Above a router's vertical ball screw, a 400 W servo of 1.8 kg must hang behind the screw and drive it by a toothed belt whose tension can be set; 60 a year. Take the screw's axis at the top edge of the carriage plate as datum: that edge is 20 mm thick, centred 35 mm behind, with M6 threads 38 and 75 mm to each side. The belt is 300 mm long on two 24-tooth pulleys of 5 mm pitch and pulls up to about 200 N; the servo has a 50 mm spigot and four M5 holes on a 70 mm circle. The part also holds a buffer with an M5 stud over the slide, 54 mm left and 16 mm forward, a belt guard on M4 screws 36 mm to each side and 72 mm behind, and the ends of three earth leads, within covers 100 mm to each side and 154 mm behind.

Every interface lies in one plane, so a flat plate is enough. It is cut by laser from 10 mm 6061-T6, 170 x 150 mm. That thickness gives the M5 threads two diameters of length. Only the servo's 50 mm seat needs boring, because it alone locates anything. The core holes of the M4 and M5 threads, 3.3 and 4.2 mm wide, are too narrow to laser cleanly through 10 mm, so they are drilled and then tapped.

Two 24-tooth pulleys take up 120 mm of the belt, so the centres lie (300 - 120) / 2 = 90 mm apart. The screw turns in bearings fixed to the carriage. Sliding the whole plate therefore sets the tension: four slots for M6 screws let it move 3 mm. The 26 mm hole round the screw leaves room for that.

The plate reaches 26 mm forward of the screw to hold the buffer over the slide. Its M4 threads take the guard and three earth leads. These threads are masked when the plate is anodised, and so is a 12 mm circle of the top face round each of the three earth threads, where the leads' ring terminals lie, since the oxide would insulate them.

CAD program (build123d, mm):

```python
"""Z motor plate. About the Z screw; its slots set the belt's tension."""

from collections import namedtuple
from math import sqrt
from build123d import *

UP = (0, 0, 1)
BOTH = (1, -1)
CUT = Mode.SUBTRACT
CLEAR = {3: 3.4, 4: 4.5, 5: 5.5, 6: 6.6, 8: 9.0}
LEAD_IN = 0.5
Screw = namedtuple("Screw", "d nut flange circle flats bolt journal free seat bearing bearing_width width height axis fixed_length holes seat_height")
SFU16 = Screw(16, 28, 48, 38, 40, 5, 12, 10, 10, 28, 8, 60, 43, 25, 25, (46, 13), 26)
Servo = namedtuple("Servo", "flange spigot circle screw shaft reach")
SERVO_400 = Servo(60, 50, 70, 5, 14, 30)
CARRIAGE_Y = 234
CARRIAGE = 20
Z_AXIS_Y = CARRIAGE_Y - SFU16.axis
Z_PLATE, Z_PLATE_HALF, Z_PLATE_Y, Z_PLATE_SCREWS, Z_BUFFER_AT = 10, 85, (-26, 124), (-75, -38, 38, 75), (-54, -16)
BELT_CENTRES = 90
GUARD_SCREW = (36, 72)
HEAD_BONDS = [(68, 90), (68, 0), (-68, 90)]


def on(x, y, z, way=UP, across=None):
    """A place whose z points along way, and whose x along across."""
    return Location(Plane((x, y, z), x_dir=across, z_dir=way))


def grid(a, b):
    """The corners of a rectangle about the origin."""
    return [(i * a / 2, j * b / 2) for i in BOTH for j in BOTH]


def rod(d, z0, z1, where=(Location(),), mode=Mode.ADD):
    with Locations(*[place * Pos(0, 0, (z0 + z1) / 2) for place in where]):
        Cylinder(d / 2, abs(z1 - z0), mode=mode)


def holes(d, depth, where):
    rod(d, 0, -depth, where, CUT)


def outline(plane, points, radius=0):
    with BuildSketch(plane) as sketch:
        Polygon(*points, align=None)
        if radius:
            fillet(sketch.vertices(), radius)
    return sketch.sketch


def plate(plane, points, t, radius=0, mode=Mode.ADD):
    extrude(outline(plane, points, radius), t, dir=plane.z_dir, mode=mode)


def span(xs, ys):
    """A rectangle's corners, anticlockwise."""
    return [(xs[0], ys[0]), (xs[1], ys[0]), (xs[1], ys[1]), (xs[0], ys[1])]


def servo_holes(servo):
    return grid(servo.circle / sqrt(2), servo.circle / sqrt(2))


with BuildPart() as part:
    plate(Plane.XY, span((-Z_PLATE_HALF, Z_PLATE_HALF), Z_PLATE_Y), Z_PLATE, 8)
    holes(26, Z_PLATE, [on(0, 0, Z_PLATE)])
    holes(SERVO_400.spigot, Z_PLATE, [on(0, BELT_CENTRES, Z_PLATE)])
    chamfer(part.edges(Select.LAST).sort_by(Axis.Z)[0], LEAD_IN)
    holes(5, Z_PLATE, [on(x, BELT_CENTRES + y, Z_PLATE) for x, y in servo_holes(SERVO_400)] + [on(*Z_BUFFER_AT, Z_PLATE)])
    holes(4, Z_PLATE, [on(s * GUARD_SCREW[0], GUARD_SCREW[1], Z_PLATE) for s in BOTH] + [on(x, y, Z_PLATE) for x, y in HEAD_BONDS])
    with BuildSketch():
        with Locations(*[(x, CARRIAGE_Y + CARRIAGE / 2 - Z_AXIS_Y) for x in Z_PLATE_SCREWS]):
            SlotCenterToCenter(3, CLEAR[6], rotation=90)
    extrude(amount=Z_PLATE, mode=CUT)

result = part.part
```
